In a server, this cross wall stands in front of four 80 mm fans, locates their lift-out modules and holds up the floor under ten cards, about 65 N. From its fan-side face, the centre line (right positive, seen from the front) and the underside of the 1.2 mm floor: fans at ±52.5 and ±157.5, height 78; guide plates 0.9 mm thick with 10 mm tabs 47.5 mm either side of each fan, heights 60 and 88; 3 mm pins 6 mm ahead, ±26 from each fan, seated at 122.5; two bare 30 mm busbars at 33 and 67, heights 22 to 25; cables from -142 to -187 below height 30; two 6 x 1.2 mm tray tongues at 0 and 105, height 43.6. Side walls 427.6 mm apart have 3.1 mm rivet holes 20 mm behind the face at heights 38, 52 and 93, floor holes of the same size are 8 mm ahead at -105, -10 and 105, and the yearly need is 1,000.

The wall hangs from the chassis sides and carries the floor through three feet, about 22 N each. Sheet of 1.21 mm galvanised steel is ample. The many different openings suit a laser, and a brake does the bends.

The four air openings are 77 mm across, nearly the full fan. The 28 mm between neighbouring openings holds the slots for the guide plates' tabs. A 12 mm lip along the top stiffens the long edge and takes the locating pins.

Two openings at the bottom, 72 mm wide and up to height 30, pass the busbars and the cables. The busbars keep 4 mm to the steel at each side and 5 mm above. The tray tongues enter 7.6 x 2.4 mm slots, loose enough to find blind. Side flanges turn back towards the fans to reach the rivet holes in the walls.

The model, in CadQuery:

```python
"""Front fan wall.

x runs forward from the rear of the chassis, so the fan-side face lies at 434;
y starts at the centre line and z at the underside of the floor.
"""

from math import copysign
import cadquery as cq

T = 1.21
THIN = 0.91
RIVET_HOLE = 3.1
PIN_D = 3
HALF = 215
INSIDE = HALF - T
DUCT_Z = 93
FAN_BORE = 77
FRONT_WALL_X = 434
WALL_TOP = 122.5
CENTRE_Y = [105 * (1.5 - i) for i in range(4)]
CENTRE_Z = 78
GUIDE_Y, GUIDE_TAB_Z = 47, (60, 88)
PIN_Y = 26
FRONT_PIN_X = 440
BUS_Y = (33, 67)
DECK_Z = 43
TONGUE_Y = (0, 105)
SIDES = (-1, 1)
WALL_RIVETS = {"front": ((414, 38), (414, 52), (414, DUCT_Z))}
WALL_FEET = [(FRONT_WALL_X + 8, y) for y in (-105, -10, 105)]


def fold(plane, origin, corner, ends):
    """Section of a sheet bent square at its outside corner; the inside radius is one thickness."""
    (u, v), (end_u, end_v) = corner, ends
    du, dv = copysign(T, end_u - u), copysign(T, end_v - v)
    return (
        cq.Workplane(plane, origin=origin)
        .moveTo(end_u, v)
        .lineTo(u + 2 * du, v)
        .tangentArcPoint((u, v + 2 * dv), relative=False)
        .lineTo(u, end_v)
        .lineTo(u + du, end_v)
        .lineTo(u + du, v + 2 * dv)
        .tangentArcPoint((u + 2 * du, v + dv), relative=False)
        .lineTo(end_u, v + dv)
        .close()
    )


x = FRONT_WALL_X
wall = fold("XZ", (0, 0, 0), (x, WALL_TOP), (x + 12, 4)).extrude(211, both=True)
for _, y in WALL_FEET:  # carry the floor under the cards
    wall = wall.union(fold("XZ", (0, y, 0), (x, T), (x + 14, 10)).extrude(10, both=True))
flange = fold("XY", (0, 0, 30), (x + T, INSIDE), (x - 27, 209)).extrude(101 - 30)
wall = wall.union(flange).union(flange.mirror("XZ"))

# openings in the upright sheet
wall = (
    wall.copyWorkplane(cq.Workplane("YZ", origin=(x, 0, 0)))
    .pushPoints([(y, CENTRE_Z) for y in CENTRE_Y])
    .circle(FAN_BORE / 2)
    .cutBlind(T)
    .pushPoints([(y + s * (GUIDE_Y + THIN / 2), z) for y in CENTRE_Y for s in SIDES for z in GUIDE_TAB_Z])
    .rect(1.3, 10.3)
    .cutBlind(T)
    .pushPoints([(sum(BUS_Y) / 2, 15), (-165, 15)])  # busbars and cables
    .rect(72, 30)
    .cutBlind(T)
    .pushPoints([(y, DECK_Z + T / 2) for y in TONGUE_Y])
    .rect(7.6, 2.4)
    .cutBlind(T)
)

# rivet holes in the feet, pin holes in the top, rivet holes in the side flanges
wall = (
    wall.copyWorkplane(cq.Workplane("XY", origin=(0, 0, T)))
    .pushPoints(WALL_FEET)
    .circle(RIVET_HOLE / 2)
    .cutBlind(T)
    .copyWorkplane(cq.Workplane("XY", origin=(0, 0, WALL_TOP - T)))
    .pushPoints([(FRONT_PIN_X, y + s * PIN_Y) for y in CENTRE_Y for s in SIDES])
    .circle(PIN_D / 2)
    .cutBlind(T)
    .copyWorkplane(cq.Workplane("XZ", origin=(0, HALF, 0)))
    .pushPoints(WALL_RIVETS["front"])
    .circle(RIVET_HOLE / 2)
    .cutBlind(2 * HALF)
)

result = wall
```
